Requirement: hold a 15 × 24 × 5 mm ball bearing in line with a motor's own bearings, next to a grinding wheel. Distances are from the inner face of a sheet wall toward the motor.

- The bearing lies from 0 to 5 mm. The wall covers the outer ring's edge.
- The motor's rear face is at 21.8 mm. Its boss, 17.5 mm across and 4.5 mm long, points at the wall and is the only true centre.
- The wall has three clearance holes for M3 on a 32 mm circle, one below the axis.
- A 14.8 mm spindle turns inside. Its set screw, 10.8 mm from the wall, needs a 2.5 mm hex key from above.
- Solder tags, 0.5 mm thick and flat toward the axis, stand 5 mm out of the motor, 15 mm either side of the axis, with air inlets round them. Wires must not touch the spindle.
- Radial load 92 N at 8,000 rpm.
- 3,000 a year.

Alignment decides the shape. The inside steps down from the wall's end: 24 mm for the bearing, 21 mm clear, then 17.5 mm for the motor's boss. All of it can be bored from one side in one chucking, so the bearing's seat and the register share an axis. The 21 mm step also stops the bearing's outer ring; the wall holds its other face.

The material is 6061 aluminium, turned. It is light, cuts fast and needs no coating.

A flange, 40 mm across and 6 mm thick, lies against the wall and gives the three M3 screws 6 mm of thread. They are tightened once the boss has set the centre.

Behind the flange the tube is only 24 mm across. It passes the solder tags with 2.75 mm to spare, leaves the air inlets open and keeps the wires off the spindle. A 7 mm hole in its top lets the hex key through to the set screw.

The model, in CadQuery:

```python
"""Bearing carrier. Centred on the motor's rear boss, it bears the arbor beside the stone and keeps the wires off it.
z runs from the wall's inner face toward the motor; -X is up in the machine."""

import math
import cadquery as cq

SHEET = 1.2
WALL_X = 2
FRAME_X = 95.5
MOTOR_L = 70.5
BOSS_D = 17.5
BOSS_L = 4.5
MOTOR_END, HUB_GAP = FRAME_X - MOTOR_L, 0.5
ARBOR_SET_Z = 6
ARBOR_X = MOTOR_END - BOSS_L - HUB_GAP
WHEEL_BEARING_D = 24
WHEEL_BEARING_W = 5
CARRIER_D, CARRIER_T, CARRIER_TUBE, CARRIER_BORE, CARRIER_KEY_HOLE = 40, 6, 24, 21, 7
CARRIER_PCD = 32
CARRIER_X = WALL_X + SHEET
CARRIER_L, ARBOR_SHOULDER = MOTOR_END - CARRIER_X, ARBOR_X - CARRIER_X
CARRIER_KEY_Z = ARBOR_SHOULDER - ARBOR_SET_Z
CARRIER_HOLES = [(CARRIER_PCD / 2 * math.cos(math.radians(a)), CARRIER_PCD / 2 * math.sin(math.radians(a)))
                 for a in (0, 120, 240)]


def turned(*points):
    """Solid of revolution about z from (radius, z) corners."""
    return cq.Workplane("XZ").polyline(points).close().revolve(360, (0, 0, 0), (0, 1, 0))


flange, tube, seat, bore, boss = CARRIER_D / 2, CARRIER_TUBE / 2, WHEEL_BEARING_D / 2, CARRIER_BORE / 2, BOSS_D / 2
carrier = turned((seat, 0), (flange, 0), (flange, CARRIER_T), (tube, CARRIER_T), (tube, CARRIER_L), (boss, CARRIER_L),
                 (boss, CARRIER_L - BOSS_L), (bore, CARRIER_L - BOSS_L), (bore, WHEEL_BEARING_W), (seat, WHEEL_BEARING_W))
screw_holes = cq.Workplane("XY").pushPoints(CARRIER_HOLES).circle(3 / 2).extrude(CARRIER_T)
key_hole = cq.Workplane("YZ", origin=(0, 0, CARRIER_KEY_Z)).circle(CARRIER_KEY_HOLE / 2).extrude(-CARRIER_D)

result = carrier.cut(screw_holes).cut(key_hole)
```
